A cat stands and digs on this floor of a turning litter drum. It holds 5 kg of litter, and when the drum is upside down it must sag and shed what has stuck. Heights are from the drum's axis. The drum's wall has an inner radius of 237 mm at its middle. A rigid frame, to which the piece is permanently joined, has its top at −147.5 mm, its outer edge 2 mm inside the drum's wall, and an oval opening of 346 by 392 mm. A rib on the drum runs round just above −146 mm. Five 7 mm holes in the drum's back, at −156 mm, let air in under the piece as it sags. A steel disc, 96 by 8 mm and 0.45 kg, hangs under the middle on an M6 screw, which tightens a washer 18 mm wide on a shim 12 mm wide and 1.2 mm thick. No urine may pass the rim or the screw. The yearly need is 50,000.

Sagging and sealing both ask for a soft skin, so this is a TPE tray, 1.5 mm thick and moulded over the frame. The frame gives the shape that the rubber can't keep.

Its rim covers the frame's top and ends in a bead 2.5 mm thick. Only 2 mm is free between frame and drum, so the bead is squeezed by a fifth all round.

The side walls slope by 3° and then follow the drum at 0.5 mm, so a cat's weight soon rests on the drum and not on the skin. The floor is flat at −223 mm. That leaves the disc room below it, down to −231 mm.

At the screw the hole is 11.6 mm and stretches over the 12 mm shim. The shim stops the screw when the 1.5 mm floor is squeezed to 1.2 mm, again a fifth, so the floor seals under the washer but can't be overtightened. That doesn't seal the screw itself: urine can still creep under its head and down its thread, which runs right through the disc. So the screw is bought with a polyamide coat all round its thread, which fills the gap to the disc's thread and stops the urine there. The usual patch on one side would lock the screw but leave a way past. A screw that has been undone is replaced by a new one, since its coat is worn.

CAD program (FreeCAD, mm):

```python
"""Liner. A tray whose rim covers the frame, and ends in a bead that is drawn as moulded: the drum's wall squeezes it by a fifth."""

import math
import FreeCAD as App
import Part
from FreeCAD import Vector


def sind(angle):
    return math.sin(math.radians(angle))


def cosd(angle):
    return math.cos(math.radians(angle))


def tand(angle):
    return math.tan(math.radians(angle))


WALL = 2.5
PLAY = 0.2
FAR = 700
SIDES = (1, -1)
DRUM_R, DRUM_WALL = 240, 3
DRUM_FRONT = -212
DRUM_REAR = 210
BELLY_R, SHOULDER_R = 1070, 138  # the two arcs of the drum's flank
BELLY_FROM, BELLY_TO = 2, 8  # the belly's slope at the joint and at the shoulder
NOSE_ROUND = 5
LINER_TOP, LINER_FLOOR, LINER_T = -146, -223, 1.5
LINER_X = 173
LINER_Y = 196
LINER_N = 2.9
LINER_DRAFT = 3
BEAD_T, BEAD_SQUEEZE = 2.5, 0.5  # the liner's edge seals between its frame and the drum's wall
WEIGHT_SHIM = (6, 12, 1.2)  # DIN 988: the screw tightens on it, with the liner squeezed by a fifth; a coat seals the screw's thread


def span(x=(-FAR, FAR), y=(-FAR, FAR), z=(-FAR, FAR)):
    """A box between limits."""
    return Part.makeBox(x[1] - x[0], y[1] - y[0], z[1] - z[0], Vector(x[0], y[0], z[0]))


def plan(z, half, length, n, count=36):
    """Points of an oval outline: a superellipse."""
    points = []
    for k in range(count):
        t = 360 * k / count
        reach = (abs(sind(t)) ** n + abs(cosd(t)) ** n) ** (-1 / n)
        points.append(Vector(half * reach * sind(t), -length * reach * cosd(t), z))
    return points


def hoop(points):
    curve = Part.BSplineCurve()
    curve.interpolate(Points=points, PeriodicFlag=True, Parameters=[float(k) for k in range(len(points) + 1)])
    return Part.Wire([curve.toShape()])


KNEE_Y = BELLY_R * (sind(BELLY_TO) - sind(BELLY_FROM))
KNEE_R = DRUM_R - BELLY_R * (cosd(BELLY_FROM) - cosd(BELLY_TO))


def drum_r(y, off=0):
    """Radius of the drum's flank at y, or of a face that stands off it."""
    if abs(y) <= KNEE_Y + off * sind(BELLY_TO):
        return DRUM_R - BELLY_R * cosd(BELLY_FROM) + math.sqrt((BELLY_R + off) ** 2 - (abs(y) + BELLY_R * sind(BELLY_FROM)) ** 2)
    return KNEE_R - SHOULDER_R * cosd(BELLY_TO) + math.sqrt((SHOULDER_R + off) ** 2 - (abs(y) - KNEE_Y + SHOULDER_R * sind(BELLY_TO)) ** 2)


def globe(off=0, nose=0):
    """The drum's solid body, or one that stands off it; nose: the round at its two ends."""
    knee = KNEE_Y + off * sind(BELLY_TO)
    ends = (DRUM_REAR + off, DRUM_FRONT - off)
    outlines = []
    for half, end in zip(SIDES, ends):
        flank_end, face_r = end, drum_r(end, off)
        rounds = []
        if nose:
            # the round touches the shoulder's arc from within, and the flat end
            shoulder_y = KNEE_Y - SHOULDER_R * sind(BELLY_TO)
            shoulder_z = KNEE_R - SHOULDER_R * cosd(BELLY_TO)
            r = SHOULDER_R + off
            nose_y = abs(end) - nose
            face_r = shoulder_z + math.sqrt((r - nose) ** 2 - (nose_y - shoulder_y) ** 2)
            flank_end = half * (shoulder_y + (nose_y - shoulder_y) * r / (r - nose))
            middle = (math.degrees(math.atan2(nose_y - shoulder_y, face_r - shoulder_z)) + 90) / 2
            rounds.append(Part.Arc(
                Vector(0, flank_end, drum_r(flank_end, off)),
                Vector(0, half * (nose_y + nose * sind(middle)), face_r + nose * cosd(middle)),
                Vector(0, end, face_r),
            ).toShape())
        flank = [
            Part.Arc(*[Vector(0, y, drum_r(y, off)) for y in (a, (a + b) / 2, b)]).toShape()
            for a, b in ((0, half * knee), (half * knee, flank_end))
        ]
        outlines.append(flank + rounds + [Part.makeLine(Vector(0, end, face_r), Vector(0, end, 0))])
    axis = Part.makeLine(Vector(0, ends[0], 0), Vector(0, ends[1], 0))
    section = Part.Face(Part.Wire(outlines[0] + [axis] + outlines[1][::-1]))
    return section.revolve(Vector(0, 0, 0), Vector(0, 1, 0), 360)


def liner_wall(off, z0, z1):
    """The body inside the liner's upright wall, or one that stands off it, between two heights."""
    sizes = [(z, off - (LINER_TOP - z) * tand(LINER_DRAFT)) for z in (z0, z1)]
    return Part.makeLoft([hoop(plan(z, LINER_X + more, LINER_Y + more, LINER_N)) for z, more in sizes], True, True)


def liner_rim(off, z):
    """A slice of the drum's room, or of one that stands off it, from under the frame up to z."""
    return globe(off - DRUM_WALL, NOSE_ROUND).common(span(z=(LINER_TOP - LINER_T - WALL, z)))


def liner_body(off=0):
    body = liner_wall(-off, LINER_FLOOR - 5, LINER_TOP + 5).common(globe(-DRUM_WALL - 0.5 - off))
    return body.common(span(z=(LINER_FLOOR + off, LINER_TOP + 4 * bool(off))))


liner = liner_rim(BEAD_SQUEEZE, LINER_TOP).cut(liner_rim(BEAD_SQUEEZE - BEAD_T, LINER_TOP - LINER_T))
liner = liner.fuse(liner_body()).removeSplitter()
liner = liner.cut(liner_body(LINER_T))
liner = liner.cut(Part.makeCylinder(WEIGHT_SHIM[1] / 2 - PLAY, 4 * LINER_T, Vector(0, 0, LINER_FLOOR - 2 * LINER_T)))  # stretches over the shim

result = liner.removeSplitter()
Part.show(result)
```
